The accumulator of a hydraulic power unit stands upright on the valve manifold, but their ports differ. Design the piece that joins them and carries the accumulator's 13 kg alone.

Heights are from the manifold's top face, on the port's axis. The manifold has a G3/4 port in a spot face 42 mm across and 1 mm deep. Its thread runs 17 mm down from there, and a 15 mm way leads on. The accumulator has a G1 1/4 port, threaded 22 mm deep, in a flat rim 62 mm across.

Both joints use bonded seals, given as bore, outside and thickness: 27 x 34.9 x 2.5 mm below and 42.9 x 52.4 x 3.4 mm above. The fitter tightens the joints with a spanner.

The oil is at 60 bar in service and 75 at worst. Yearly need: 200, one a unit.

Pressure tries to lift the accumulator off. Over the lower seal's 27 mm bore, 7.5 MPa x 573 mm² is 4.3 kN. The weakest section is the relief behind the G3/4 thread, 23.6 mm outside and 15 inside. It has 261 mm², so the pull makes 16 MPa, which is little for C45.

I turn the piece from 55 mm hexagon bar, one end in each chucking. The bar leaves a flat face 54 mm across, which covers the 52.4 mm seal. The hexagon is 22 mm high, for the spanner.

At each face a collar centres the seal. The collars are 2 and 3 mm high, lower than the seals, so they never touch the ports. Behind them, reliefs 4 and 5 mm wide let the threading tool run out.

The ends are 18 and 24 mm long. Less the seals, they stop about 1.5 mm short of the ends of the ports' threads, so the seals are clamped first. The 15 mm bore carries on the manifold's way. Zinc keeps off rust.

CAD program (OpenSCAD, mm):

```openscad
// Accumulator adapter. G3/4 below, G1 1/4 above; the hexagon stands on z = 0.

$fn = 96;

G34 = 26.44;
G114 = 41.91;
ADAPTER_AF = 55;
ADAPTER_H = 22;
ADAPTER_BORE = 15;
ADAPTER_FACE_D = 54;
ADAPTER_BEVEL = 30;
// thread, length, collar, relief_d, relief_w, chamfer
low = [G34, 18, 2, 23.6, 4, 1.5];   // into the manifold
high = [G114, 24, 3, 38.4, 5, 2];   // into the accumulator
eps = 0.01;

// One end's outline as [radius, reach from the hexagon's face]: the bevel, a collar that centres the bonded seal, the relief and the thread.
function adapter_end(stub) =
    let (
        r = stub[0] / 2,
        length = stub[1],
        collar = stub[2],
        root = stub[3] / 2,
        thread_start = collar + stub[4],
        chamfer = stub[5],
        corner = ADAPTER_AF / sqrt(3) + 1
    )
    [
        [corner, (ADAPTER_FACE_D / 2 - corner) * tan(ADAPTER_BEVEL)],
        [ADAPTER_FACE_D / 2, 0],
        [r, 0],
        [r, collar],
        [root, collar],
        [root, thread_start],
        [r, thread_start],
        [r, length - chamfer],
        [r - chamfer, length],
        [ADAPTER_BORE / 2, length]
    ];

module adapter() {
    low_end = adapter_end(low);
    high_end = adapter_end(high);
    intersection() {
        translate([0, 0, -low[1] - eps])
            cylinder(r = ADAPTER_AF / sqrt(3), h = low[1] + ADAPTER_H + high[1] + 2 * eps, $fn = 6);
        rotate_extrude()
            polygon(concat(
                [for (i = [len(low_end) - 1 : -1 : 0]) [low_end[i][0], -low_end[i][1]]],
                [for (p = high_end) [p[0], ADAPTER_H + p[1]]]
            ));
    }
}

adapter();
```
